Between the pusher motor of a survey drone and its plastic tail cone sits a plate that carries the motor and lets cooling air out.

Datum: the motor axis on the plate's rear face; x across, z up.

- Cone: a recess 50.2 mm across and 6 mm deep, open to the rear, with a seat of 44 mm bore 3 mm ahead of the datum. Two M3 screws come from the front at x ±18.5, z 10.5 mm.
- The cone's air outlets: three arcs of 50° in the lower half, 15° apart, from 21.5 mm radius to the rim.
- Motor base: 40 mm across; four M4 threads on a 30 mm circle at 45°; four 8 mm holes at 14.5 mm radius, level and upright, for wires and air.
- A shaft clip 11 mm across turns just ahead of the rear face.
- Loads: 25 N forward thrust, 0.9 N·m peak torque, motor heat.
- Order size: 120 a year.

Heat rules out plastic next to the motor. A flat 3 mm plate of 6061-T6 conducts it to the passing air and fills the recess from its seat to the datum. It is laser-cut, then drilled and tapped.

The disc is 50 mm across. Thrust presses it forward onto the cone's seat, so the two M3 screws only hold it in and take torque: 0.9 N·m over 37 mm is 24 N each. They are tapped into the plate, because they are reached from the front.

Four 4.5 mm holes pass the motor's M4 screws, and a 13 mm hole in the middle clears the turning clip.

Three bites in the lower rim match the cone's outlets and open about 213 mm². Four 8 mm holes line up with the motor's own: one for wires, three for air. Between them and the rim openings 3 mm of plate remain.

The model, in CadQuery:

```python
"""Firewall. The origin is the datum; x runs across, y down and z to the rear."""

import cadquery as cq

PLATE_T = 3
FIREWALL_D = 50
PLATE_HOLE = 13
LEAD_HOLE = 8
MOUNT_SCREWS = [(x, -10.5) for x in (-18.5, 18.5)]  # they hold the firewall, and are reached with the tail lifted off
AIR_R, AIR_ARC, AIR_ANGLES = (21.5, 25.6), 50, (0, 65, 130)  # the cooling air leaves past the rim of the firewall and through the motor
PUSHER_CIRCLE, PUSHER_LEAD = 30, 14.5  # the motor's screw circle, and where the leads pass


def air_ways(z0, z1):
    """Three sectors about the pusher's axis."""
    sector = (
        cq.Workplane("XZ")
        .polyline([(AIR_R[0], z0), (AIR_R[1], z0), (AIR_R[1], z1), (AIR_R[0], z1)])
        .close()
        .revolve(AIR_ARC, (0, 0, 0), (0, 1, 0))
    )
    return [sector.rotate((0, 0, 0), (0, 0, 1), angle) for angle in AIR_ANGLES]


plate = (
    cq.Workplane("XY")
    .circle(FIREWALL_D / 2)
    .circle(PLATE_HOLE / 2)
    .polarArray(PUSHER_LEAD, 0, 360, 4)
    .circle(LEAD_HOLE / 2)
    .polarArray(PUSHER_CIRCLE / 2, 45, 360, 4)
    .circle(4.5 / 2)
    .pushPoints(MOUNT_SCREWS)
    .circle(3 / 2)  # M3
    .extrude(-PLATE_T)
)
for air_way in air_ways(-PLATE_T, 0):
    plate = plate.cut(air_way)

result = plate
```
